Four identical posts hold a cold vacuum flange above the steel tray of a laboratory freeze dryer. Design the post.

- The flange's underside is 291 mm above the tray's top face.
- At the top, an M6 stud projects 14 mm down from the flange. At the bottom, an M6 screw comes up through the tray and projects 12.4 mm.
- Each post carries up to 200 N in compression.
- When flasks are pulled off, each post also takes 12.5 N sideways at the top. The flange should shift less than 0.5 mm from the posts' bending.
- The flange runs below room temperature and must not chill the tray: at most 0.005 W/K through each post.
- Surroundings are damp, with occasional drips.
- Below the flange's insulation, which is shaped to suit the posts, the nearest neighbour's surface is 15.9 mm from the post's axis.
- 800 a year.

The heat limit counts against metal: a stainless rod of this size would pass about 0.03 W/K. Phenolic laminate at roughly 0.3 W/mK passes 0.3 × 491 mm² / 291 mm = 0.0005 W/K. It also takes a thread and stands damp.

Compression is no problem: 200 N on 491 mm² is 0.4 MPa. Sideways stiffness sets the diameter. With both ends clamped flat and a modulus of about 7 GPa, a 25 mm rod moves 12.5 × 291³ / (12 × 7,000 × 19,175) = 0.2 mm.

The post is rod sawn to 291 mm, with square ends that seat on flange and tray. Each end is tapped M6, 16 mm deep in a 20 mm drilling, so neither the 14 mm stud nor the 12.4 mm screw bottoms before the faces meet. The two ends are alike, so it cannot be fitted upside down.

CAD program (CadQuery, mm):

```python
"""Pillar."""

import cadquery as cq

THICK = 2
FOOT_H = 25
DECK = FOOT_H + THICK
FLANGE_TOP = 332
FLANGE_T = 14
FLANGE_UNDER = FLANGE_TOP - FLANGE_T
PILLAR_D, PILLAR_H = 25, FLANGE_UNDER - DECK
PILLAR_TAP = (16, 20)


def drilled(d, depth):
    """A hole down from z = 0, with the drill's point."""
    return (
        cq.Workplane("XZ")
        .polyline([(0, 0), (d / 2, 0), (d / 2, -depth), (0, -depth - 0.3 * d)])
        .close()
        .revolve(360, (0, 0, 0), (0, 1, 0))
    )


# M6
tap = drilled(5, PILLAR_TAP[1]).union(
    cq.Workplane("XY").circle(6 / 2).extrude(-PILLAR_TAP[0])
)

pillar = (
    cq.Workplane("XY")
    .circle(PILLAR_D / 2)
    .extrude(PILLAR_H)
    .cut(tap.rotate((0, 0, 0), (1, 0, 0), 180))
    .cut(tap.translate((0, 0, PILLAR_H)))
)

result = pillar
```
